Inside a rubber suction pad sits a piece that spreads a pull of up to 200 N over the pad's middle. With the datum on the worktop under its centre, z up, the rubber round it is 43 mm across and 6.5 mm high, and must keep about 1.5 mm below the piece. A flat link, 1.5 mm thick and centred at x 0, stands upright above the rubber; a 4 mm rivet along x, at z 13, joins the two. A return spring, 22 mm inside and 25 mm outside, surrounds the joint and stands on the piece at z 4. The pad is cured round it under heat and pressure, and it then lives in damp kitchen air. 200,000 are needed each year.

A pull of 200 N through rubber wants a stiff, broad plate, and the rivet wants an upright ear. One stamping gives both: S235 steel, 2.5 mm thick, zinc plated against damp.

The disc is 38 mm across, which leaves rubber all round its edge. The lug is cut from the disc itself and bent up, 14 mm wide, so there's no weld. Slots 2.5 mm wide beside it run back past the bend, so that it doesn't tear there. The inside radius is 2 mm.

The lug's face lies against the link, 0.75 mm from centre, and fits inside the spring. It reaches z 19.5, which leaves over 4 mm of steel above the 4.1 mm rivet hole. The pull runs 2 mm beside the lug's middle, so it bends with 400 N mm, about 27 MPa.

Two 4 mm holes let the rubber flow through and key the disc.

The part in CadQuery (millimetres):

```python
"""Lifting disc."""

import cadquery as cq

STRIP_T, DISC_T = 1.5, 2.5
RIVET_HOLE_D = 4.1
RIVET_Z = 13
DISC_R, DISC_Z, KEYING_D, KEYING_X, KEYING_PITCH = 19, 1.5, 4, -12, 10
LUG_W = 14
LUG_TOP = 19.5
LUG_BEND_R = 2
LUG_GAP = 2.5
LUG_X = STRIP_T / 2  # from the disc's middle, where the link stands
LUG_ROOT_X = LUG_X - LUG_BEND_R


def keying_holes():
    """The rubber flows through these holes in the disc."""
    return [(KEYING_X, side * KEYING_PITCH / 2) for side in (-1, 1)]


disc = (
    cq.Workplane("XY", origin=(0, 0, DISC_Z))
    .circle(DISC_R)
    .pushPoints(keying_holes())
    .circle(KEYING_D / 2)
    .extrude(DISC_T)
    .pushPoints([(LUG_ROOT_X + DISC_R, 0)])
    .rect(2 * DISC_R, LUG_W + LUG_GAP)
    .cutBlind(DISC_T)
    .pushPoints([(LUG_ROOT_X - LUG_GAP + DISC_R, side * (LUG_W + LUG_GAP) / 2) for side in (-1, 1)])
    .slot2D(2 * DISC_R, LUG_GAP)
    .cutBlind(DISC_T)
)

lug = (
    cq.Workplane("XZ")
    .moveTo(LUG_ROOT_X - 1, DISC_Z + DISC_T)
    .lineTo(LUG_ROOT_X, DISC_Z + DISC_T)
    .tangentArcPoint((LUG_X, DISC_Z + DISC_T + LUG_BEND_R), relative=False)
    .lineTo(LUG_X, LUG_TOP)
    .lineTo(LUG_X + DISC_T, LUG_TOP)
    .lineTo(LUG_X + DISC_T, DISC_Z + DISC_T + LUG_BEND_R)
    .tangentArcPoint((LUG_ROOT_X, DISC_Z), relative=False)
    .lineTo(LUG_ROOT_X - 1, DISC_Z)
    .close()
    .extrude(LUG_W / 2, both=True)
)

rivet_hole = (
    cq.Workplane("YZ", origin=(LUG_X, 0, RIVET_Z))
    .circle(RIVET_HOLE_D / 2)
    .extrude(DISC_T)
)

result = disc.union(lug).cut(rivet_hole)
```
